Four cable sleeves, each 4 mm across, run through the middle of a robot's forearm drive. There a hollow steel shaft of 29 mm bore spins round them at over 2,000 rpm. Your part keeps them off it. Measure from the end face of the reducer's output, along the axis toward the motor. The hollow shaft runs from 1 to 76 mm, and a pulley sits on its end. From 82 to 87 mm a motor plate can come within 15 mm of the axis. Behind the output, on the forearm's side, a hub leaves a recess 46 mm across and 3 mm deep, which closes on the output when the hub is screwed up; your part may be held there, and turns with the forearm. The hub's bore beyond is 25 mm. The sleeves twist by 170° each way and rub along the inside. Dry, 0 to 45 °C. Quantity: 300 a year.

Sleeves that twist inside a tube need a smooth, soft wall, and the tube carries no load. Acetal suits both, and turns cleanly from rod. A mould would not pay for 300 plain tubes.

The outside is 27 mm, which leaves 1 mm all round in the spinning shaft. The bore is 22 mm, so the wall is 2.5 mm and the four sleeves lie loose.

A flange of 45.9 mm, 2.85 mm thick, lies in the recess. The hub traps it against the reducer's output as it is screwed up, so the tube needs no fastener and turns with the forearm. The recess's full 3 mm would leave the flange no play: one that comes out 0.1 mm too thick keeps the hub off its seat on the reducer until the screws crush it. So the thickness is held between 2.8 and 2.9 mm. With that play of 0.2 mm at most, the tube can lean by 0.4 mm at the far end of the shaft, where it has 1 mm.

The tube reaches 91 mm from the output's face, 15 mm past the end of the shaft and pulley, so a slack sleeve can't fall on either. At 13.5 mm from the axis it also runs 1.5 mm clear of the motor plate at its nearest, and still 1 mm clear when the play in the recess lets it lean. The edges are broken by 0.5 mm, where the sleeves pass over them.

CAD program (FreeCAD, mm):

```python
"""Cable tube of the robot's fourth axis, J4. It lies along X, with the motor toward +X; the end face of the reducer's output, the brief's zero, is at x = -129."""

import FreeCAD as App
import Part
from FreeCAD import Vector

LEAD = 0.5
J4_OUT_FACE = -124
J4_TUBE_D, J4_TUBE_BORE, J4_TUBE_END = 27, 22, -38
J4_OUT_PILOT = (66, J4_OUT_FACE - 5)
J4_TUBE_SEAT = (46, J4_OUT_PILOT[1] - 3, J4_OUT_PILOT[1] - 0.5)

J4_TUBE_START = J4_TUBE_SEAT[1] + 0.15  # the flange's mean play in the recess: it is turned 2.8 to 2.9 thick

bore_r = J4_TUBE_BORE / 2
tube_r = J4_TUBE_D / 2
flange_r = (J4_TUBE_SEAT[0] - 0.1) / 2
flange_back = J4_OUT_PILOT[1]

# Half section as (x, radius), with every sharp edge broken
outline = [
    # bore
    (J4_TUBE_START, bore_r + LEAD),
    (J4_TUBE_START + LEAD, bore_r),
    (J4_TUBE_END - LEAD, bore_r),
    (J4_TUBE_END, bore_r + LEAD),
    # tube
    (J4_TUBE_END, tube_r - LEAD),
    (J4_TUBE_END - LEAD, tube_r),
    (flange_back, tube_r),
    # flange
    (flange_back, flange_r - LEAD),
    (flange_back - LEAD, flange_r),
    (J4_TUBE_START + LEAD, flange_r),
    (J4_TUBE_START, flange_r - LEAD),
]
points = [Vector(x, r, 0) for x, r in outline]
profile = Part.Face(Part.makePolygon(points + points[:1]))

result = profile.revolve(Vector(0, 0, 0), Vector(1, 0, 0), 360)
Part.show(result)
```
